Inside a guitar pickup, this part holds one coil of 5,000 turns of 0.063 mm copper wire round six adjustable pole screws. 6,000 a year.

Datum: its seat, centred on the pole row.
- Below: a 3 mm steel bar on a baseplate. Two 2.2 mm tapping screws come up through them at 20.4 mm each side of centre, and reach 5.3 mm into this part.
- Above: a metal cover's ceiling, 10 mm over the seat.
- Beside: a second coil of the same outside size, its centreline 18 mm away. Both stand in a cover 37.5 mm wide and 69 mm long inside.
- Pole screws: M3, at 10.2 mm pitch, with heads 4.8 mm in diameter and 3 mm high. The heads sink in flush with the cover's outside, 10.5 mm over the seat. A player sets them with a screwdriver, and they must then stay put.

The part must insulate and not be magnetic.

ABS insulates, moulds well and is soft enough for the pole screws to form their own thread. Their bores start at 2.4 mm, so the thread grips and holds its setting without nuts.

The bobbin is 66.5 x 17.5 x 10 mm: it fills the height, and leaves 0.5 mm to its neighbour. Between two 1.5 mm flanges stands a core 7.2 mm wide, with round ends that don't kink the wire. The winding space is 7 mm high and 5.1 mm deep along the sides, but only 4.15 mm deep at the round ends, so 29 mm² counts. The wire needs 5,000 × 0.063² = 20 mm² bare, and 5,000 × 0.07² = 24.5 mm² with a thin enamel. It fits, with little room for loose turns.

Pockets 5 mm wide and 3 mm deep take the screw heads. They leave 1.1 mm of core wall at the top. It is thin, and the coil's tension presses on it, so wind a first coil and see that the heads still turn freely in their pockets. Holes of 1.7 mm for the tapping screws lie between the poles, in all five gaps. Side slides in the mould form the winding space, and the bores have draft above their first 2.5 mm.

The model, in FreeCAD:

```python
"""Screw bobbin."""

import FreeCAD as App
import Part
from FreeCAD import Vector
from math import radians, tan

GAUGES = [0.25, 0.33, 0.43, 0.66, 0.91, 1.17]  # of the guitar's strings, treble first; here they only give row() its default count
DRAFT = 1
POLES = 6
POLE_PITCH = 10.2
POLE_HEAD_D = 4.8
POLE_HEAD_H = 3
SLUG_D = 5
BOBBIN_L = 66.5
BOBBIN_W = 17.5
BOBBIN_H = 10
BOBBIN_SEAT = 2.5
FLANGE = 1.5
CORE_W = 7.2


def row(pitch, count=len(GAUGES)):
    return [(k - (count - 1) / 2) * pitch for k in range(count)]


POLE_Y = row(POLE_PITCH, POLES)


def cored(d, long, angle=DRAFT):
    """A mould's pin, widening from z = 0 upward."""
    return Part.makeCone(d / 2, d / 2 + long * tan(radians(angle)), long)


def pins(pin, ys, z):
    return [pin.translated(Vector(0, y, z)) for y in ys]


def slot(length, width, height, z):
    """A round-ended plate, long in y, standing on z."""
    r = width / 2
    y = length / 2 - r
    outline = Part.Wire([
        Part.LineSegment(Vector(r, -y, z), Vector(r, y, z)).toShape(),
        Part.Arc(Vector(r, y, z), Vector(0, y + r, z), Vector(-r, y, z)).toShape(),
        Part.LineSegment(Vector(-r, y, z), Vector(-r, -y, z)).toShape(),
        Part.Arc(Vector(-r, -y, z), Vector(0, -y - r, z), Vector(r, -y, z)).toShape(),
    ])
    return Part.Face(outline).extrude(Vector(0, 0, height))


screws = True

bobbin = slot(BOBBIN_L, BOBBIN_W, FLANGE, 0).multiFuse([
    slot(2 * POLE_Y[-1] + CORE_W, CORE_W, BOBBIN_H - 2 * FLANGE, FLANGE),
    slot(BOBBIN_L, BOBBIN_W, FLANGE, BOBBIN_H - FLANGE),
])

bore = 2.4 if screws else SLUG_D - 0.05  # the screws form their thread; the second coil's bobbin (screws = False) has plain steel pins, the slugs, pressed in
for ys, d in ((POLE_Y, bore), (row(POLE_PITCH, POLES - 1), 1.7)):
    seats = pins(Part.makeCylinder(d / 2, BOBBIN_SEAT), ys, 0)
    bobbin = bobbin.cut(seats).cut(pins(cored(d, BOBBIN_H, 0.6), ys, BOBBIN_SEAT))
if screws:
    bobbin = bobbin.cut(pins(cored(POLE_HEAD_D + 0.2, POLE_HEAD_H), POLE_Y, BOBBIN_H - POLE_HEAD_H))

result = bobbin
Part.show(result)
```
